A ceiling robot hangs from this plate. Datum: the first axis at the underside, x toward the drive motor.

- Frame rails bear on top beyond y ±82: four M10 at x −33 and 140, y ±95; two 8 mm dowels at x 53.5, y ±101. A stop lug sweeps 1 mm below the plate, out to a 94 mm radius.
- Gear, from below: rim Ø142, entering 1.5 mm, with a Ø141.6 x 3.5 flange on it and a Ø65 boss passing through. Twelve M5 on Ø132, first at 15°, driven from above.
- On top: motor mount, M5 at x 71 and 129, y ±47.5, its shaft end 2 mm below the mount's seat; housing, M4 at x −71.7 and 164.7, y 0 and ±50; cable bridge, M4 at ±28, ±61; earth, M4 at 68, −61.
- Underneath: M8 stop screw at −63.6, −63.6; 4 mm gauge pin at 66.5, 58.

Loads: 35 kg, 216 N m twist, about 450 N m tilt. 150 a year.

The plate joins two bolt patterns and must stay flat under tilt, so it is milled from 25 mm 6061-T6 plate to 252 x 226 x 20 mm. A casting would need the same faces cut.

The tilt swings round with the arm and is worst toward a corner of the 173 x 190 mm pattern. There it puts 450 x √(1 / (2 x 0.173)² + 1 / (2 x 0.190)²) = 1,760 N on one M10, which is light for that screw. Their heads sit in Ø18 x 11 mm counterbores from below, clear of the passing lug.

The gear seat is 5 mm deep: 1.5 for the rim and 3.5 for the flange. The Ø65 bore centres the boss. The M5 heads are sunk 5.5 mm from above, leaving 9.5 mm under them.

The motor's shaft end needs a hollow in the top. I make it 80 x 80 x 16 mm, which also takes off about 0.27 kg. It starts 3 mm outside the gear seat, so the two cuts never meet.

The model, in FreeCAD:

```python
"""Flange plate."""

import math
import FreeCAD as App
import Part
from FreeCAD import Vector

UP, DOWN = Vector(0, 0, 1), Vector(0, 0, -1)
LEAD_IN = 0.5
RECESS = 1.5        # depth of the pilots
FIT = 0.04          # goes onto a bore, or comes off its spigot
PITCH = {3: 0.5, 4: 0.7, 5: 0.8, 6: 1.0, 8: 1.25}
CLEAR = {3: 3.4, 4: 4.5, 5: 5.5, 6: 6.6}
COUNTERBORE = {3: 6.5, 4: 8, 5: 10, 6: 11}
DOWEL_D = 4
PLATE_X, PLATE_W, PLATE_T, PLATE_CORNER = (-80, 172), 226, 20, 10
PLATE_POCKET, PLATE_POCKET_H = (74, 154, 40), 16      # behind the gear's seat: from, to, half width
CEILING_X, CEILING_Y, CEILING_SINK = (-33, 140), 95, (18, 11)      # four M10 cap screws, sunk because the stop lug passes under two of them
HOUSING_X = (-65, 158)
FOOT_SCREW = (6.7, 50)
BRIDGE_X = (-35, 35)
BRIDGE_W = 100
BRIDGE_FOOT = 17
GEAR_RIM_D, GEAR_FIXED_CIRCLE = 142, 132
CAP_D = 65
CAP_T = 3.5
GEAR_SEAT, GEAR_HEAD = RECESS + CAP_T, 5.5          # the recess takes the cap's flange too; the shoulder's screws are sunk
DOG_BACK = 94
DOG_NOSE = 8        # its width where it meets the buffer
DOG_BUFFER = 90     # from the axis
DOG_TURN = 45
STOP_SCREW = 8
SHOULDER_SPAN = 100
SHOULDER_MOUNT_SCREWS = (29, 47.5)   # x, y
BASE_EARTH = (68, -61)


def ring(circle, count, z, start=0):
    turns = [math.radians(start + 360 * k / count) for k in range(count)]
    return [Vector(circle / 2 * math.cos(t), circle / 2 * math.sin(t), z) for t in turns]


def pairs(xs, y, z):
    return [Vector(x, side * y, z) for x in xs for side in (1, -1)]


def four(half, z, x=0):
    return [Vector(x + a * half[0], b * half[1], z) for a in (-1, 1) for b in (1, -1)]


def drilled(d, at, into, depth):
    return [Part.makeCylinder(d / 2, depth, p, into) for p in at]


def piloted(d, at, into, depth, pilot_d, pilot_depth):
    """A blind hole with the deeper, pointed hole of the drill that goes before a tap or reamer."""
    tip = pilot_d / 2 * math.tan(math.radians(20))
    points = [Part.makeCone(pilot_d / 2, 0, tip, p + into * pilot_depth, into) for p in at]
    return drilled(d, at, into, depth) + drilled(pilot_d, at, into, pilot_depth) + points


def tapped(d, at, into, depth):
    return piloted(d, at, into, depth, d - PITCH[d], depth + 2 * PITCH[d])


def reamed(d, at, into, depth):
    return piloted(d, at, into, depth, d - 0.2, depth + 0.6)


def clear(d, at, into, depth, head):
    return drilled(CLEAR[d], at, into, depth) + drilled(COUNTERBORE[d], at, into, head)


def bored(d, at, into, depth):
    lead_ins = [Part.makeCone(d / 2 + LEAD_IN, d / 2, LEAD_IN, p, into) for p in at]
    return drilled(d, at, into, depth) + lead_ins


def toward_dog(point):
    return App.Rotation(UP, DOG_TURN).multVec(point)


def mastering_hole():
    """The joint stands at zero when its dog touches a gauge pin that is stuck in here."""
    return reamed(DOWEL_D, [toward_dog(Vector(DOG_BACK - 6, -(DOG_NOSE + DOWEL_D) / 2, 0))], UP, 6)


def housing_screws(z):
    out, y = FOOT_SCREW
    return [Vector(x, side * y, z) for x in (HOUSING_X[0] - out, HOUSING_X[1] + out) for side in (1, 0, -1)]


def bridge_screws(z):
    return pairs((BRIDGE_X[0] + 7, BRIDGE_X[1] - 7), BRIDGE_W / 2 + BRIDGE_FOOT - 6, z)


PLATE_HOLES = [
    drilled(11, pairs(CEILING_X, CEILING_Y, PLATE_T), DOWN, PLATE_T),
    bored(CEILING_SINK[0], pairs(CEILING_X, CEILING_Y, 0), UP, CEILING_SINK[1]),
    reamed(8, pairs([sum(CEILING_X) / 2], CEILING_Y + 6, PLATE_T), DOWN, 10),      # ceiling dowels
    bored(GEAR_RIM_D + FIT, [Vector(0, 0, 0)], UP, GEAR_SEAT),
    bored(CAP_D, [Vector(0, 0, GEAR_SEAT)], UP, PLATE_T - GEAR_SEAT),
    clear(5, ring(GEAR_FIXED_CIRCLE, 12, PLATE_T, 15), DOWN, PLATE_T - GEAR_SEAT, GEAR_HEAD),
    tapped(5, four(SHOULDER_MOUNT_SCREWS, PLATE_T, SHOULDER_SPAN), DOWN, 11),
    tapped(4, housing_screws(PLATE_T) + bridge_screws(PLATE_T) + [Vector(*BASE_EARTH, PLATE_T)], DOWN, 10),
    tapped(STOP_SCREW, [toward_dog(Vector(-DOG_BUFFER, 0, 0))], UP, 14),
    mastering_hole()]


def symmetric(corners):
    """Completes the corners on the -y side of an outline."""
    return corners + [(x, -y) for x, y in reversed(corners)]


def plate_outline():
    (x0, x1), half, c = PLATE_X, PLATE_W / 2, PLATE_CORNER
    return symmetric([(x0, c - half), (x0 + c, -half), (x1 - c, -half), (x1, c - half)])


def plate_pocket():
    x0, x1, half = PLATE_POCKET
    pocket = Part.makeBox(x1 - x0, 2 * half, PLATE_POCKET_H, Vector(x0, -half, PLATE_T - PLATE_POCKET_H))
    return pocket.makeFillet(10, [e for e in pocket.Edges if e.BoundBox.ZLength > 1])


def make_flange_plate():
    points = [Vector(x, y, 0) for x, y in plate_outline()]
    plate = Part.Face(Part.makePolygon(points + points[:1])).extrude(Vector(0, 0, PLATE_T))
    plate = plate.cut(plate_pocket())
    for holes in PLATE_HOLES:
        plate = plate.cut(holes)
    return plate.removeSplitter()


result = make_flange_plate()
Part.show(result)
```
